Four folding arms of a small aircraft each turn on an aluminium pin, 8.0 mm across, in a printed nylon barrel. Two bushes guide each pin, one from either end of the barrel. One design should serve both ends: 2,400 a year.

- The barrel's seat is reamed to 10.0 and is 12 long.
- At the outer end the arm's eye, 17.4 across, turns 1.0 from the barrel's face and must run on the bush.
- At the inner end the bush sits in a bore of 14.6. A spring, 11.3 outside and 8.7 inside, presses on it with 42 to 60 N.
- The arm loads the pair with 28 N at 103 mm from the pin's axis.
- Movement is slow, by hand, through 168° at most. Dust gets in; grease is allowed.
- The bush must stay in place without glue.

A flanged bush does both jobs: the sleeve guides the pin, and the flange carries the arm's eye at one end and the spring at the other. The flange is 1 mm thick, to fill the gap under the eye, and 14 mm across, which still enters the 14.6 bore.

Each sleeve is 5.5 mm long, so two leave 1 mm between them in the 12 mm seat. With the flange, less the 0.3 mm chamfer at the mouth of its bore, each bears on the pin over 6.2 mm, and their middles are 7.2 mm apart. The arm's 2.9 N m makes about 400 N on each, or 8 MPa on the pin. Acetal bears that at hand speed, and it slides well on aluminium even when the grease has gone.

I turn it from bar, since it is round throughout. The sleeve is 10.08 mm for a press fit, with a chamfered end to start it. The bore is 8.1, which leaves the pin 0.1 before pressing closes it by up to 0.08.

CAD program (CadQuery, mm):

```python
"""Hinge bush."""

import cadquery as cq

BUSH_D, BUSH_BORE, BUSH_L, BUSH_FLANGE_D, BUSH_FLANGE = 10, 8.1, 5.5, 14, 1

BUSH_SEAT_D = BUSH_D + 0.08


def bush_profile(flange_d, flange):
    """The flange lies above z = 0, the pressed sleeve below."""
    bore, sleeve = BUSH_BORE / 2, BUSH_SEAT_D / 2
    return [
        (bore, -BUSH_L),
        (sleeve - 0.3, -BUSH_L),
        (sleeve, 0.5 - BUSH_L),
        (sleeve, 0),
        (flange_d / 2, 0),
        (flange_d / 2, flange),
        (bore + 0.3, flange),
        (bore, flange - 0.3),
    ]


result = (
    cq.Workplane("XZ")
    .polyline(bush_profile(BUSH_FLANGE_D, BUSH_FLANGE))
    .close()
    .revolve(360, (0, 0, 0), (0, 1, 0))
)
```
